- Joins the barrel of a 20 mm square electric cylinder to its motor, whose screws lie where the barrel has no metal.
- Datum: axis and the barrel's rear face. The motor's face lies 8 mm behind it.
- Barrel: M2 threads at (±7.5, ±4) for M2 x 8 screws; 2 mm dowels stand out 2 at (±3.5, -8).
- Motor: four tapped M2 lugs, 3.5 in diameter and 2.5 high, on a 15.4 square, for M2 x 6 screws put in from the front. All heads are 3.8 x 2.
- The motor's nose, 12.98 in diameter and 13.2 over its last 2.5 mm, passes through and centres itself in the barrel.
- At assembly a piston and its guide ring pass through: 11.94 round, with side keys 14.7 across and 2.44 wide.
- Two 2.6 mm cables come back at x = ±3.25, 8.7 up, and must leave upward ahead of the motor.
- The barrel must breathe.
- Load 113 N, both ways; 800 a year.

Two screw patterns face opposite ways in 8 mm of length. Milling 6061-T6 square bar from both sides, in two set-ups, reaches all of it.

The barrel screws go in from behind, in counterbores 4.7 mm deep, leaving 3.3 mm under their heads. The motor screws go in from the front, sunk 2.5 mm. Pockets of 3.8 mm, 2.7 deep, take the lugs, so 2.8 mm of metal stays under each head.

The nose finds its centre in the barrel, so the flange only has to clear it: the bore is 13.4 mm, opening to 14.2 toward the motor. A slot 15.6 x 3.2 mm lets the keys through.

The cable notches are 3.5 mm wide and stop after 6 mm, so the cables turn up before the motor. About 0.6 mm of wall is left between a notch and the wide end of the bore. A groove 1.2 wide and 0.5 deep across the bottom of the front face vents the barrel.

The part in CadQuery (millimetres):

```python
"""Rear flange. z = 0 lies on the motor's face, with +z toward the barrel, whose rear face is at z = 8, and +y up."""

import math
import cadquery as cq

FRAME = 20
CORNER_R = 2
EDGE = 0.2  # edge break
LEAD_IN = 0.3  # chamfer of the bore
HOLE_PITCH = 15.4  # NEMA 8 hole square
TIE_HEIGHT = 8  # between the upper and lower screws that hold the flange to the barrel
M2_CLEAR = 2.2
M2_MOUTH = 2.3  # countersink of the dowel holes
HEAD_ROOM = 4
DOWEL_D = 2  # m6, a snug fit in the barrel's H7 holes, and shut in by the flange
DOWEL_FIT = 0.03  # loose in the flange
DOWEL_ROOM_DEEP = 2.3
DOWEL_DRILL = 1.85
DOWEL_DRILL_PAST = 0.6
DOWEL_DROP = 8  # below the axis
DOWEL_PITCH = 7
GROOVE_PITCH = 6.5
GROOVE_UP = 8.6
FLANGE_T = 8
FLANGE_NOTCH_L = 6
FLANGE_NOTCH_W = 3.5
FLANGE_NOTCH_UP = 8.9
FLANGE_BORE = 13.4
MOTOR_SINK = 2.5
FLANGE_SINK = 4.7  # barrel screws, from behind
FLANGE_POCKET = 14.2  # opens their counterbores to the bore
REAR_TIE_PITCH = 15  # across; leaves 0.5 outside their counterbores
PASS_W = 3.2  # lets the keys through
PASS_SPAN = 15.6
PASS_R = 1
LUG_ROOM = 3.8  # takes a lug of the motor
LUG_ROOM_DEEP = 2.7
VENT_W = 1.2  # vent groove underneath
VENT_DEEP = 0.5
CORNER_HOLES = [(sx * HOLE_PITCH / 2, sy * HOLE_PITCH / 2) for sx, sy in ((-1, 1), (1, 1), (1, -1), (-1, -1))]
TIE_HOLES = [(x, math.copysign(TIE_HEIGHT / 2, y)) for x, y in CORNER_HOLES]
REAR_TIE_HOLES = [(math.copysign(REAR_TIE_PITCH / 2, x), y) for x, y in TIE_HOLES]
GROOVES = [(-GROOVE_PITCH / 2, GROOVE_UP), (GROOVE_PITCH / 2, GROOVE_UP)]
FLANGE_NOTCHES = [(x, FLANGE_NOTCH_UP) for x, _ in GROOVES]
FLANGE_DOWELS = [(-DOWEL_PITCH / 2, -DOWEL_DROP), (DOWEL_PITCH / 2, -DOWEL_DROP)]


def half_section(points):
    """Sketch of a turned outline, from (diameter, z) points."""
    return cq.Workplane("XZ").polyline([(d / 2, z) for d, z in points]).close()


def frame_square():
    return cq.Sketch().rect(FRAME, FRAME).vertices().fillet(CORNER_R)


def switch_notches(z, places, width):
    """The two U notches for the cables."""
    return (
        cq.Workplane("XY", origin=(0, 0, z))
        .pushPoints([(x, y + width / 2) for x, y in places])
        .slot2D(2 * width, width, 90)
    )


flange = (
    cq.Workplane("XY")
    .placeSketch(frame_square())
    .extrude(FLANGE_T)
    .cut(switch_notches(FLANGE_T, FLANGE_NOTCHES, FLANGE_NOTCH_W).extrude(-FLANGE_NOTCH_L))
    .faces("<Z or >Z")
    .edges()
    .chamfer(EDGE)
)

bore = [(0, 0), (FLANGE_POCKET + 2 * LEAD_IN, 0), (FLANGE_POCKET, LEAD_IN), (FLANGE_POCKET, FLANGE_SINK),
        (FLANGE_BORE, FLANGE_SINK), (FLANGE_BORE, FLANGE_T), (0, FLANGE_T)]
flange = flange.cut(half_section(bore).revolve(360, (0, 0, 0), (0, 1, 0)))

key_pass = cq.Workplane("XY").rect(PASS_SPAN, PASS_W).extrude(FLANGE_T).edges("|Z").fillet(PASS_R)
flange = flange.cut(key_pass)

flange = (
    flange.copyWorkplane(cq.Workplane("XY", origin=(0, 0, FLANGE_T)))
    .pushPoints(CORNER_HOLES)  # motor screws
    .cboreHole(M2_CLEAR, HEAD_ROOM, MOTOR_SINK, FLANGE_T)
    .pushPoints(FLANGE_DOWELS)
    .cskHole(DOWEL_D + DOWEL_FIT, M2_MOUTH, 90, DOWEL_ROOM_DEEP)
    .pushPoints(FLANGE_DOWELS)
    .hole(DOWEL_DRILL, DOWEL_ROOM_DEEP + DOWEL_DRILL_PAST)
    .pushPoints([(0, -FRAME / 4)])
    .rect(VENT_W, FRAME / 2)
    .cutBlind(-VENT_DEEP)
)

flange = (
    flange.copyWorkplane(cq.Workplane("XY"))
    .pushPoints(REAR_TIE_HOLES)  # barrel screws
    .circle(M2_CLEAR / 2)
    .cutBlind(FLANGE_T)
    .pushPoints(REAR_TIE_HOLES)
    .circle(HEAD_ROOM / 2)
    .cutBlind(FLANGE_SINK)
    .pushPoints(CORNER_HOLES)  # the motor's lugs
    .circle(LUG_ROOM / 2)
    .cutBlind(LUG_ROOM_DEEP)
)

result = flange
```
